- This gear turns a walking robot's crank and is the crank's first arm.
- It runs on a fixed brass bush, 5.8 mm in diameter.
- Its driver is a 10-tooth pinion: module 2, 25 degree pressure angle, teeth thinned by 0.2 mm, at 35 mm centres. The pinion spans 0.8 to 5.8 mm from the side wall; the gear's inner face stands at 2.0 mm.
- Required reduction: 2.5:1.
- A crank pin stands 12.75 mm from the axis. Its nut has a neck 4.55 mm across and 2.7 mm long that must not cock.
- A 35 mm disc lies flat on the outer face, clamped on by the pin.
- 60 rpm, 0.1 N m at stall, dry, with classroom dust.
- The centres may close by 0.35 mm.
- Quantity: 200 a year.

The reduction asks for 25 teeth, which makes the gear 54 mm across the tips. At stall the teeth carry 0.1 / 0.025 = 4 N. Acetal sheet 3 mm thick takes that and slides dry on brass, and a laser cuts the teeth without a hob.

Thickness 3 mm puts the gear from 2.0 to 5.0 mm off the wall, inside the pinion's width. Teeth thinned by 0.2 mm bring the backlash to 0.4 mm, so the centres can close by 0.43 mm before binding.

The centre hole is 6 mm, for 0.2 mm of running play. The pin hole is reamed to 4.6 mm, because a laser's tapered edge would let the neck lean. The 2.7 mm neck ends inside the sheet, so the clamp force goes through the faces.

The part in FreeCAD (millimetres):

```python
"""Crank gear. z = 0 is its outer face, where the disc lies, and z runs toward the side wall."""

import math
import FreeCAD as App
import Part
from FreeCAD import Vector

SHEET = 3                           # extruded, and sold +-0.15
UNIT = 0.85
THROW = 15 * UNIT
MODULE = 2
GEAR_TEETH = 25
PRESSURE_ANGLE = 25
BACKLASH = 0.4                      # lets the centres close by 0.43, where pilots and plays add up to 0.35: the mesh needs no setting
BUSH_HOLE = 6
NECK_HOLE = 4.6


def polar(centre, radius, angle):
    return Vector(centre[0] + radius * math.cos(math.radians(angle)), centre[1] + radius * math.sin(math.radians(angle)), 0)


def spur(teeth, module=MODULE, backlash=BACKLASH):
    """Involute teeth, the first on +x; each flank is two arcs, and radial under the base circle."""
    pitch = module * teeth / 2
    base, tip, root = pitch * math.cos(math.radians(PRESSURE_ANGLE)), pitch + module, pitch - 1.25 * module
    roll = lambda r: math.sqrt(max(r * r / base / base - 1, 0))
    involute = lambda r: roll(r) - math.atan(roll(r))
    half = lambda r: math.degrees((math.pi * module - backlash) / 4 / pitch + involute(pitch) - involute(r))
    radii = [base * math.hypot(1, roll(root) + (roll(tip) - roll(root)) * k) for k in (0, 0.35, 0.6, 0.8, 1)]
    edges = []
    for n in range(teeth):
        at = lambda r, hand, n=n: polar((0, 0), r, 360 * n / teeth + hand * half(r))
        if root < base:
            edges.append(Part.LineSegment(at(root, -1), at(base, -1)).toShape())
        edges.append(Part.Arc(*[at(r, -1) for r in radii[:3]]).toShape())
        edges.append(Part.Arc(*[at(r, -1) for r in radii[2:]]).toShape())
        edges.append(Part.Arc(at(tip, -1), at(tip, 0), at(tip, 1)).toShape())
        edges.append(Part.Arc(*[at(r, 1) for r in radii[:1:-1]]).toShape())
        edges.append(Part.Arc(*[at(r, 1) for r in radii[2::-1]]).toShape())
        if root < base:
            edges.append(Part.LineSegment(at(base, 1), at(root, 1)).toShape())
        edges.append(Part.Arc(at(root, 1), polar((0, 0), root, 360 * (n + 0.5) / teeth), at(root, -1, n + 1)).toShape())
    return Part.Face(Part.Wire(edges))


teeth = spur(GEAR_TEETH)
gear = teeth.extrude(Vector(0, 0, SHEET))
gear = gear.cut(Part.makeCylinder(BUSH_HOLE / 2, SHEET + 2, Vector(0, 0, -1)))
# for the neck of the crank pin's nut
gear = gear.cut(Part.makeCylinder(NECK_HOLE / 2, SHEET + 2, Vector(THROW, 0, -1)))

result = gear
Part.show(result)
```
